The arm turns a servo's output into a push or pull on a flap's pushrod. The rod is 1 mm wire and hooks in 12 mm from the axis; give the modeller two shorter settings as well. At stall the rod pulls with 13 N across the arm.

The servo's spline has 21 teeth, 4.8 mm over the tips and 4.3 mm at the roots, and is 3 mm tall. Measured from the spline's foot, the case's collar ends 0.1 mm below. A crown 2.2 mm across stands 5.7 mm from the axis and reaches 0.4 mm up; the arm swings over it.

It goes on by hand and must stay on during handling. For flight the modeller adds a 2 × 5 mm self-tapping screw from above, into the spline's centre. Make 100,000 a year.

A hand push and a firm hold both suit a slightly elastic plastic, so the arm is moulded in nylon. Its toothed socket is 2.9 mm deep and 0.03 mm under the spline's size, with a lead-in to find the teeth.

The hub is 7.3 mm across, which leaves about 1.2 mm of wall round the socket. The blade sits at the hub's top, 3.1 mm above the spline's foot, and so passes well over the crown. It is 1.6 mm thick and tapers to a tip of 2.5 mm radius. Beside the hub the pull bends it with 13 × 8.35 = 109 N mm; over a section of 1.6 × 6.6 mm that is about 10 MPa, low for nylon.

Three 1.2 mm holes lie at 12, 9.4 and 6.8 mm. The screw passes a 2.3 mm hole in a 0.8 mm web, and its head sits in a recess 0.9 mm deep. The mould parts under the blade, and its core forms the socket.

The model, in build123d:

```python
"""Arm. It points along -y. Its underside is z = 0, 0.1 mm above the spline's foot; SPLINE_Z and ARM_Z are the heights of foot and underside above the base of the servo's case."""

from math import acos, cos, degrees, radians, sin, tan
from build123d import *

DRAFT = 0.5
LEAD_IN = 0.15
SPLINE_TEETH, SPLINE_D, SPLINE_ROOT, SPLINE_Z, SPLINE_L, SPLINE_GRIP = 21, 4.8, 4.3, 26.3, 3, 0.03
ARM_Z, ARM_H, ARM_T, ARM_EDGE_R = 26.4, 4.6, 1.6, 0.25
HUB_D, TIP_D, TIP_AT = 7.3, 5, 11.8
ARM_REACH, ARM_HOLE_PITCH, ARM_HOLE_D = 12, 2.6, 1.2
RECESS_D, RECESS_H, HUB_HOLE_D = 4.8, 0.9, 2.3
ON_BASE = (Align.CENTER, Align.CENTER, Align.MIN)
HANGING = (Align.CENTER, Align.CENTER, Align.MAX)


def level(z):
    return Plane.XY.offset(z)


def lean(height):
    """How far a drafted wall moves in over this height."""
    return abs(height) * tan(radians(DRAFT))


def drafted(outline, height, way=1):
    """The outline raised by height (lowered, if negative), its walls leaning in by the draft (out, if way is -1)."""
    z = outline.faces()[0].center().Z
    with BuildPart() as prism:
        extrude(outline, abs(height), dir=(0, 0, height))
        draft(prism.faces().filter_by(Plane.XY, reverse=True), level(z), DRAFT * way * height / abs(height))
    return prism.part


def rim_at(part, z):
    """The outer edges of the flat faces at height z."""
    flats = part.faces().filter_by(Plane.XY).filter_by(lambda f: abs(f.center().Z - z) < 0.001)
    return [edge for flat in flats for edge in flat.outer_wire().edges()]


def polar(r, angle):
    return r * cos(radians(angle)), r * sin(radians(angle))


def spline_outline(z, less=0):
    tooth = [(SPLINE_ROOT, -0.42), (SPLINE_D, -0.1), (SPLINE_D, 0.1), (SPLINE_ROOT, 0.42)]
    with BuildSketch(level(z)) as outline:
        Polygon(*[polar((d - less) / 2, (k + share) * 360 / SPLINE_TEETH) for k in range(SPLINE_TEETH) for d, share in tooth], align=None)
    return outline.sketch


def mouth(d, size=LEAD_IN):
    """The lead-in of a bore that opens downward at z = 0."""
    return Solid.make_cone(d / 2 + size, d / 2, size)


slant = degrees(acos((HUB_D - TIP_D) / 2 / TIP_AT))
(hub_x, hub_y), (tip_x, tip_y) = polar(HUB_D / 2, slant - 90), polar(TIP_D / 2, slant - 90)
with BuildPart() as arm:
    with BuildSketch(level(ARM_H - ARM_T), mode=Mode.PRIVATE) as blade:
        with BuildLine():
            ThreePointArc((hub_x, hub_y), (0, HUB_D / 2), (-hub_x, hub_y))
            Line((-hub_x, hub_y), (-tip_x, tip_y - TIP_AT))
            ThreePointArc((-tip_x, tip_y - TIP_AT), (0, -TIP_AT - TIP_D / 2), (tip_x, tip_y - TIP_AT))
            Line((tip_x, tip_y - TIP_AT), (hub_x, hub_y))
        make_face()
    add(drafted(blade.sketch, ARM_T))
    fillet(rim_at(arm, ARM_H), ARM_EDGE_R)
    Cone(HUB_D / 2 - lean(ARM_H - ARM_T), HUB_D / 2, ARM_H - ARM_T, align=ON_BASE)
    fillet(rim_at(arm, 0), ARM_EDGE_R)
    with Locations((0, 0, ARM_H)):
        Cone(RECESS_D / 2 - 0.1, RECESS_D / 2, RECESS_H, align=HANGING, mode=Mode.SUBTRACT)
        Hole(HUB_HOLE_D / 2)
        with Locations(*[(0, k * ARM_HOLE_PITCH - ARM_REACH) for k in range(3)]):
            Hole(ARM_HOLE_D / 2)
    # Socket for the 21-tooth spline, a thumb's push
    extrude(spline_outline(0, SPLINE_GRIP), SPLINE_Z + SPLINE_L - ARM_Z, mode=Mode.SUBTRACT)
    add(mouth(SPLINE_ROOT - 0.1, 0.4), mode=Mode.SUBTRACT)

result = arm.part
```
